Please design the stub axle for the track rollers of our inspection robot. There are three in each track, 60 a year.

It stands on a 3 mm plate, in a 5 mm reamed hole; at one of the three places the hole is a slot 5.2 mm wide, along which the axle is set and then locked. Measured outward from the plate's face, the roller's two bearings have a 5 mm bore, and their outer faces lie at 11.7 and 26.3 mm. The track's side plate begins at 29 mm. It has no seat for the axle and must lift away freely. On the inboard side there's 6 mm of room.

When someone leans on the robot, the floor pushes one roller up with 115 N, acting as far as 24 mm from the plate. The roller must come off for cleaning.

This is a cantilever, so the root matters most. I turn it from 7075.

A pilot of 4.95 mm, 2.8 long, enters the plate, and an M3 screw from inboard pulls a 9 mm collar against the face. The screw needs a flanged head, 6.9 mm across: a plain one of 5.5 mm would barely catch the edges of the hole or slot. The load tries to tip the collar, whose radius inside the chamfer is 4.2 mm, with 115 × 24 ÷ 4.2 = 660 N, which a well tightened M3 screw exceeds. The same screw locks the axle anywhere along the slot.

Beyond the collar the shaft is 6.3 mm across, then 5 mm for the bearings. The step lies at 11.6 mm, which leaves the roller 0.1 mm of play there. Bending at the step is 115 N × 12.4 mm ÷ 12.3 mm³ = 116 MPa, far below what 7075 bears.

A clip in a 3.2 mm groove keeps the roller on. The groove lies outside the bearings, so it sees no bending. The shaft ends 1 mm short of the side plate.

The model, in build123d:

```python
"""Road shaft, along z from its pilot outward. The plate's outer face, from which the brief measures, lies at z = 9."""

from build123d import *

PITCH = {1.6: 0.35, 2: 0.4, 3: 0.5, 4: 0.7}
SMALL_CLIP = (3.2, 0.65)
EDGE = 0.3  # lead-in chamfer
END_PLAY = 0.1
PILOT_D = 5
PILOT_FIT = 0.05
SMALL_BEARING, LARGE_BEARING = (4, 8, 9.2, 3, 0.6), (5, 10, 11.6, 4, 0.8)  # MF84ZZ and MF105-2RS: bore, outside, flange, width, the flange's thickness
(SMALL_W, SMALL_LIP), (LARGE_W, LARGE_LIP) = SMALL_BEARING[3:], LARGE_BEARING[3:]
BAR_OUT = 40
PLATE_T = 2
PLATE_IN = BAR_OUT - PLATE_T
TRACK_Y = 28
ROLLER_L = 13
BOGIE_IN = 6
BOGIE_T = 3
PILOT_L = 2.8
BOGIE_OUT = BOGIE_IN + BOGIE_T
ROLLER_IN, ROLLER_OUT = TRACK_Y - ROLLER_L / 2, TRACK_Y + ROLLER_L / 2
POST_TAP = 7


def steps(*rows):
    """Steps of (diameter, from, to), from rows that alternate between a place on the axis and the diameter that follows it."""
    return [(rows[k + 1], rows[k], rows[k + 2]) for k in range(0, len(rows) - 2, 2)]


PILOT = PILOT_D - PILOT_FIT
ROAD_SHOULDER, ROLLER_CLIP_Y = ROLLER_IN - LARGE_LIP - END_PLAY, ROLLER_OUT + LARGE_LIP + END_PLAY
ROAD_SHAFT = steps(BOGIE_OUT - PILOT_L, PILOT, BOGIE_OUT, 9, BOGIE_OUT + 2, 6.3, ROAD_SHOULDER, LARGE_BEARING[0], PLATE_IN - 1)


def contour(rows, inside=False):
    """The (radius, z) corners of a turned outside or bore, with a lead-in on every standing edge; a step lower than that is a cone."""
    way, points = -1 if inside else 1, []
    for k, (d, z0, z1) in enumerate(rows):
        for z, other, ahead in ((z0, k - 1, 1), (z1, k + 1, -1)):
            step = way * (d - rows[other][0]) / 2 if 0 <= other < len(rows) else 1
            c = min(EDGE, 0.3 * step, 0.3 * (z1 - z0))
            points += [(d / 2 - way * c, z), (d / 2, z + ahead * c)][::ahead] if step >= EDGE else [(d / 2, z + ahead * EDGE * (step > 0))]
    return points


def section(outside, bore=None):
    """Half the section of a turned piece."""
    back = contour(bore, True)[::-1] if bore else [(0, outside[-1][2]), (0, outside[0][1])]
    return Face(Wire.make_polygon([(r, 0, z) for r, z in contour(outside) + back]))


def tapped(d, deep):
    """A blind thread into -z: the tap drill goes three pitches deeper and leaves its point."""
    r, floor = (d - PITCH[d]) / 2, -deep - 3 * PITCH[d]
    return Solid.revolve(Face(Wire.make_polygon([(0, 0, 0), (d / 2, 0, 0), (d / 2, 0, -deep), (r, 0, -deep), (r, 0, floor), (0, 0, floor - 0.6 * r)])), 360, Axis.Z)


def upended(x, y, z):
    return Location((x, y, z), (180, 0, 0))


def grooved(outside, bore, groove, places):
    with BuildPart() as piece:
        revolve(section(outside, bore), Axis.Z)
        for z in places:
            with BuildSketch(Plane.XY.offset(z)):
                Circle(groove[0])
                Circle(groove[0] / 2, mode=Mode.SUBTRACT)
            extrude(amount=groove[1], mode=Mode.SUBTRACT)
    return piece.part


with BuildPart() as shaft:
    add(grooved(ROAD_SHAFT, None, SMALL_CLIP, [ROLLER_CLIP_Y]))
    with Locations(upended(0, 0, ROAD_SHAFT[0][1])):
        add(tapped(3, POST_TAP), mode=Mode.SUBTRACT)

result = shaft.part
```
